The outer link of a hand-swung jib, 120 a year. Positions are from the elbow's vertical axis, along the arm's own centre line.
- At 0 it is welded to a vertical barrel of 127 mm diameter. The barrel ends 59 mm above the centre line, and a brake disc lies 56 mm below it.
- Two cheek plates for a pulley are welded to its sides, from 893 to the end. A plate for the lift tube's anchor is welded on top, from 396 to 516. A cap closes the end at 1,048.
- A plastic stop pad sits on each side at mid-height, on M4 screws at 121 and 153.
- The load, 610 N, hangs at 1,202 and 138 mm to one side. The attached parts weigh another 20 kg or so, about 0.8 m out.
- The tip should sag less than 3 mm under the load. Indoors.

The moment at the elbow is 610 x 1.2 + 20 x 9.81 x 0.8, plus the arm's own weight: just under 1.0 kN m. The load hangs to one side, so there is also 610 x 0.138 = 84 N m of twist. A closed round tube takes both, and it fits a round barrel with a simple cope.

Between disc and barrel top there is room for 112 mm. I choose 95 x 4 in S355: 1.0 kN m / 25,000 mm3 = 40 N/mm2. Sag under the load is 610 x 1,200³ / (3 x 210,000 x 1.19 million) = 1.4 mm.

The tube is sawn 1,007 mm long and its near end coped to 127 mm, so that it saddles the barrel and the weld runs all round. The tube must be welded on before the brake disc: under the tube the 250 mm disc leaves a slot only 8.5 mm high and some 60 mm deep, where no torch reaches. The disc then slides onto the barrel from below and is welded last. The stop pads' screws are tapped straight into the 4 mm wall, more than five threads of M4. They sit at mid-height, where vertical bending is near zero, so the holes cost no strength under the load. When a pad meets its stop the arm bends sideways, and there the holes take about 6% off the section; the rest yields at about 8 kN m.

The part in CadQuery (millimetres):

```python
"""Outer arm."""

import cadquery as cq

BARREL_D = 127
OUTER_D = 95
OUTER_WALL = 4
OUTER_START = 41
OUTER_END = 1048
STOP_PAD_X = 137
STOP_PAD_SCREWS = (-16, 16)

STOP_PAD_HOLES = [(STOP_PAD_X + x, 0) for x in STOP_PAD_SCREWS]

barrel = cq.Workplane("XY").circle(BARREL_D / 2).extrude(OUTER_D, both=True)
screws = cq.Workplane("XZ").pushPoints(STOP_PAD_HOLES).circle(4 / 2).extrude(OUTER_D, both=True)

result = (
    cq.Workplane("YZ")
    .workplane(offset=OUTER_START)
    .circle(OUTER_D / 2)
    .circle(OUTER_D / 2 - OUTER_WALL)
    .extrude(OUTER_END - OUTER_START)
    .cut(barrel)
    .cut(screws)
)
```
